- Holds a camera above a robot's wrist, looking 8 degrees down towards the claw.
- Datum: the wrist cover's top face, on its centre line, midway between the rear pair of its M4 nuts. The nuts are at x = 0 and 30, 17 mm either side. Two of the cover's own screws are at x = -23, 20 mm either side, with heads 7.6 mm wide and 2.2 mm high.
- The camera's foot is 60 mm wide, with M4 threads in both sides at x = -15, z = 28.8 and x = 24.6, z = 23.2. At its front end the foot is 13.6 mm above the cover.
- Above the foot the camera's body is 84 mm wide. Its underside slopes from z = 45 at x = -15 to z = 37 at x = 41.
- Camera and sunshade weigh 0.8 kg; allow shocks of 10 g.
- Outdoors. 20 a year.

The threads are in the sides of the camera's foot, so a U-shaped bracket can hold it between two arms. I laser-cut it from 3 mm 5052-H32 and fold it twice, with 4 mm inside radii. The arms stand 60 mm apart inside.

The base is 56 mm long and has four 4.5 mm holes over the wrist's nuts. It is screwed down first; low screw heads fit under the camera's foot.

The 8 degrees come from the holes in the arms, which lie on the slope of the camera's threads. The bends stay square. The arms' upper edges have the same slope and end 6 mm below the body.

The arms reach 8 mm further back than the base, to x = -23, from 10 mm above the cover up to their sloped edge. The rear threads lie right above the base's rear edge. Arms that ended there would hold the rear screws in open half-round notches, with the heads bearing on half their rim. The load is only 0.8 × 98 = 78 N in a shock, but a rear screw that slackened could slip out of its notch. With the longer arms the rear holes are whole, with over 5 mm of metal behind them. The base is kept shorter, as the heads of the cover's own screws begin 4 mm behind it. The rear screws need thread locker all the same.

The part in FreeCAD (millimetres):

```python
"""Camera bracket. The origin is the wrist's pivot; the brief's datum is at x = 135, z = 41."""

import FreeCAD as App
import Part
from FreeCAD import Vector

WRIST_HALF_H = 38
CLEAR = {3: 3.4, 4: 4.5, 5: 5.5, 6: 6.6, 8: 9, 10: 11}  # ISO 273 medium


def spot(axis, p, level):
    return Vector(*{"x": (level, p[0], p[1]), "y": (p[0], level, p[1]), "z": (p[0], p[1], level)}[axis])


def grid(us, vs):
    return [(u, v) for u in us for v in vs]


def both(v, at=0):
    return at - v, at + v


def rounded_block(half_width, bottom, top, r, a, b):
    """Block along x from a to b, with its two long bottom edges rounded."""
    block = Part.makeBox(b - a, 2 * half_width, top - bottom, Vector(a, -half_width, bottom))
    edges = [e for e in block.Edges
             if abs(e.CenterOfMass.z - bottom) < 1e-6 and abs(e.CenterOfMass.y) > 1]
    return block.makeFillet(r, edges)


def holes(d, axis, points, a, b):
    way = spot(axis, (0, 0), 1)
    return [Part.makeCylinder(d / 2, b - a, spot(axis, p, a), way) for p in points]


WRIST_CAMERA = App.Placement(Vector(62, 0, 88), App.Rotation(Vector(0, 1, 0), 8))
BRACKET_HOLES = grid((135, 165), both(17))
CAMERA_FOOT_HOLES = grid((60, 100), [-10])

foot = WRIST_HALF_H + 3
seats = [WRIST_CAMERA.multVec(Vector(x, 0, z)) for x, z in CAMERA_FOOT_HOLES]

# 3 mm sheet folded into a channel, inside radius 4
p = rounded_block(33, foot, 84, 7, 112, 176)
p = p.cut(rounded_block(30, foot + 3, 90, 4, 110, 178))

side = [(112, foot + 10), (120, foot + 10), (120, 30), (176, 30), (176, 72), (112, 81.1)]  # the arms reach back past the base, round the rear holes
profile = Part.makePolygon([spot("y", q, -40) for q in side + side[:1]])
p = p.common(Part.Face(profile).extrude(Vector(0, 80, 0)))

p = p.cut(holes(CLEAR[4], "y", [(s.x, s.z) for s in seats], -40, 40))
p = p.cut(holes(CLEAR[4], "z", BRACKET_HOLES, foot - 1, foot + 4))

result = p.removeSplitter()
Part.show(result)
```
